In a slider's motor housing, two angular contact bearings, 22 mm outside with inner rings 12.5 mm across, stand against a shoulder, and this part clamps their outer rings there against 595 N of thrust. Taking the bearings' exposed face as zero, the housing has an M24 × 1 thread from 1.5 to 10.5 mm, with a plain 23 mm bore before it. A sleeve 11.5 mm across turns with the screw through the middle, and a lock nut 14 mm across flats turns from 11 mm outward. It is fitted and tightened from the motor side, down a bore little wider than itself, 3,000 times a year.

The clamp must press evenly all round in a bore with no room for screws, so it is a threaded ring. It is turned from C45 with nose, bore and thread in one chucking, which keeps the pressing face square to the thread, and then blackened.

The nose is 21.5 mm across and 3 long, and reaches past the plain bore to the outer ring. The 14.5 mm bore clears the turning inner ring by 1 mm and the sleeve by 1.5 mm on each side.

At 9 mm long it ends 2 mm before the lock nut. About 5 mm of full thread engages, ample for 595 N.

Four holes, 2 mm across and 3 deep, on an 18.5 mm circle take a pin spanner from the motor side, since there is no room for flats outside. Threadlocker keeps the ring from backing off as the thrust reverses.

CAD program (build123d, mm):

```python
"""Bearing retainer."""

from math import radians, tan
from build123d import *

LEAD_IN = 0.3
RETAINER_D, RETAINER_L, RETAINER_BORE, RETAINER_NOSE = 24, 9, 14.5, (21.5, 3)
SPANNER_D, SPANNER_DEPTH, SPANNER_PCD = 2, 3, 18.5
CUT = Mode.SUBTRACT


def outline(corners, plane=Plane.XY):
    """A sketch through corners (u, v) or (u, v, radius)."""
    turning = sum(a[0] * b[1] - a[1] * b[0] for a, b in zip(corners, corners[1:] + corners[:1]))
    with BuildSketch(plane) as sketch:
        with BuildLine():
            Polyline(*[c[:2] for c in corners[::1 if turning > 0 else -1]], close=True)
        make_face()
        for u, v, radius in (c for c in corners if len(c) == 3):
            fillet(sketch.vertices().sort_by_distance((u, v, 0))[0], radius)
    return sketch.sketch


def turned(steps):
    """A solid of revolution about z through (diameter, z)."""
    with BuildPart() as part:
        revolve(outline([(d / 2, z) for d, z in steps], Plane.XZ), Axis.Z)
    return part.part


def drill_point(d):
    return d / 2 / tan(radians(70))


nose_d, nose_l = RETAINER_NOSE
spanner_hole = turned([(0, 0), (SPANNER_D, 0), (SPANNER_D, -SPANNER_DEPTH), (0, -SPANNER_DEPTH - drill_point(SPANNER_D))])
with BuildPart() as retainer:
    add(turned([(RETAINER_BORE, 0), (nose_d - 2 * LEAD_IN, 0), (nose_d, LEAD_IN), (nose_d, nose_l), (RETAINER_D - 1.4, nose_l),
                (RETAINER_D, nose_l + 0.7), (RETAINER_D, RETAINER_L), (RETAINER_BORE, RETAINER_L)]))
    with Locations((0, 0, RETAINER_L)), PolarLocations(SPANNER_PCD / 2, 4):
        add(spanner_hole, mode=CUT)

result = retainer.part
```
